For places in a robot where no spanner fits, the kit has a round nut for an M3 screw. It is turned from its outer face with a forked driver whose tips are 0.9 mm thick and straddle the screw.

It clamps aluminium brackets with up to 500 N, which takes about 0.3 N m. It has to turn inside a 7 mm recess, 2.5 mm deep, without standing out. Children will fit and remove it often, indoors. Make 3,000 a year.

The recess allows a nut 6 mm across and 2.2 mm high. Between its chamfers that height holds about three and a half turns of M3 thread. Under the nut about 15.5 mm2 bears on the bracket, so 500 N presses with 32 MPa and doesn't mark the aluminium.

One slot, 1 mm wide and 0.4 mm deep, crosses the outer face and takes the driver's tips on both sides of the screw. At 0.3 N m each tip pushes with about 67 N on 0.56 mm2, or 120 MPa. That suits free-cutting steel, which is also the quickest to turn and tap from bar. But the quickest grade, 11SMnPb30, holds up to 0.35% lead, and children handle this nut; the United States allow 0.01% in children's products. So the nut is of 11SMn30, which has no added lead, is as strong and turns a little slower. Scrap can leave traces of lead in it, so the bar is ordered with a certificate that shows 0.01% at most. The edges have 0.2 mm chamfers, which lead the screw in. The nut is blackened against rust.

The part in CadQuery (millimetres):

```python
"""Wide nut."""

import cadquery as cq

WIDE_NUT = (6, 2.2, 3, 0.2)  # of 11SMn30, with 0.01% lead at most: children handle it
NUT_SLOT = (1, 0.4)


def ring(outside, high, bore, edge):
    return (
        cq.Workplane("XY")
        .circle(outside / 2)
        .circle(bore / 2)
        .extrude(high)
        .edges("%CIRCLE")
        .chamfer(edge)
    )


def round_nut(*sizes):
    """Slotted for a forked driver in its outer face, as DIN 546"""
    slot = cq.Workplane("XY").box(2 * sizes[0], *NUT_SLOT, centered=(True, True, False))
    return ring(*sizes).cut(slot)


result = round_nut(*WIDE_NUT)
```
